Each small wheel axle of a ten-wheeled robot turns in two 30205 taper roller bearings, mounted back to back. This part sets the distance between their inner rings.

- The axle is 25 mm in diameter here.
- The facing ends of the inner rings are 24 mm apart, nominally. Their small ribs are about 32 mm across, and the roller cages start just outside them.
- An M10 screw on the axle's end clamps the rings and this part together with about 25 kN.
- End play of the finished axle: 0.05 mm, although housing and bearings vary by more than that.
- Greased and sealed in; turns with the axle.
- 48 a year.

With the bearings back to back, the length between the inner rings decides the end play. A fixed length cannot hold 0.05 mm when the housing varies. So this is a plain turned ring, about 24 mm long when finished, and the fitter faces its end to suit each axle. The clamp screw can then be pulled up hard without loading the rollers.

The ring is turned 25 mm long, from which the fitter faces it down. At the nominal 24.0 mm it would leave nothing to face. The end play alone asks for 24.05 mm, and the bearings' width tolerances can add some 0.6 mm; too short a ring lets the screw jam the rollers. Together they come to 24.65 mm, so 25 mm leaves 0.35 mm for the housing.

The outside is 31 mm, which bears on the inner rings' ribs but stays clear of the cages. The bore is 25.5 mm, so the ring slips over the axle and locates on nothing but its ends.

With 0.5 mm chamfers each end face runs from 26.5 to 30 mm, or 155 mm². Facing cuts into the chamfers of one end, which only widens its face; the fitter then breaks the edges again, so that no burr gets into the bearings. The clamp force gives 25,000/155 = 161 MPa, which S355 bar carries without hardening. It also stays easy to face at the bench.

CAD program (CadQuery, mm):

```python
"""Small bearing spacer."""

import cadquery as cq

RACE_Z = -4
FACING = 1  # stock on the length, faced down at assembly for 0.05 of end play
d = 25
cone = 15
collar = 32
top = 50

bore = d + 0.5
outside = collar - 1
length = top - RACE_Z - 2 * cone + FACING
edge = 0.5

result = (
    cq.Workplane("XY")
    .circle(outside / 2)
    .circle(bore / 2)
    .extrude(length)
    .edges("%CIRCLE")
    .chamfer(edge)
)
```
